A trolley's drawbar tilts on a level hinge, and its swing must end at about 15 degrees up and down. This part, fixed to the drawbar's hinge bar, is the stop. In mm from the hinge axis, with the drawbar level:

- Hinge bar: steel, 22 square and 50 long, centred on the axis. Its rear face, 11 behind the axis, is free for welding.
- Fixed rails to stop against: two crosswise tubes of 16 diameter, 36 behind the axis, one 21.5 above it and one 21.5 below.
- Hinge cheeks on both sides, inner faces 26 from the middle; no contact allowed.
- Load: a boot on the loose drawbar, 200 N at 320 from the axis.
- Outdoors, road splash.
- 50 a year.

A flat plate between the two rails stops the swing both ways, with no further parts. At 6 mm thick it meets a rail just past 15 degrees. The contact then lies about 40 mm from the axis, so the plate reaches to 43 mm.

The boot gives 200 × 0.32 = 64 N m, or 1,600 N at the contact. At the weld, 29 mm nearer the axis, the bending is 46 N m. Over a section 46 mm wide and 6 mm thick (276 mm³) that is 168 MPa, below the 235 MPa yield of S235. A 4 mm plate would see about 380 MPa and bend.

The width of 46 mm leaves 3 mm to each hinge cheek and 2 mm of bar at either end for the weld. The outline is laser cut, with corners rounded to 2 mm. Zinc plating after welding protects it together with the drawbar.

The model, in build123d:

```python
"""Pivot tongue. It reaches between the two front rails, which end the drawbar's swing.

The hinge axis runs along x at y = -601, z = 0 (PIVOT_Y); +y points to the rear, +z up.
"""

import math
from build123d import *

POST_Y = -565
PIVOT_Y = POST_Y - 36
PIVOT_BAR = 22
PIVOT_HALF = 25
TONGUE_T = 6
X, Y, Z = Vector(1, 0, 0), Vector(0, 1, 0), Vector(0, 0, 1)


def across(y):
    """The plane at y in which points are x, z."""
    return Plane.XZ.offset(-y)


def outline(points, radius=0):
    """A sketch through corners (x, y) or (x, y, radius)."""
    with BuildSketch() as sketch:
        with BuildLine():
            Polyline([p[:2] for p in points], close=True)
        make_face()
        for p in points:
            if r := p[2] if len(p) > 2 else radius:
                fillet(sketch.vertices().sort_by_distance((*p[:2], 0))[0], r)
    return sketch.sketch


def oblong(u0, u1, v0, v1):
    return [(u0, v0), (u1, v0), (u1, v1), (u0, v1)]


def prism(shape, axis, start, end, mode=Mode.ADD, radius=0):
    """An outline (y, z along X; x, z along Y; x, y along Z) extruded from start to end."""
    sketch = outline(shape, radius) if isinstance(shape, list) else shape
    plane = Plane.YZ.offset(start) if axis is X else across(start) if axis is Y else Plane.XY.offset(start)
    extrude(plane * sketch, abs(end - start), dir=axis * math.copysign(1, end - start), mode=mode)


with BuildPart() as tongue:
    prism(oblong(2 - PIVOT_HALF, PIVOT_HALF - 2, PIVOT_Y + PIVOT_BAR / 2, POST_Y + 7), Z, -TONGUE_T / 2, TONGUE_T / 2, radius=2)

result = tongue.part
```
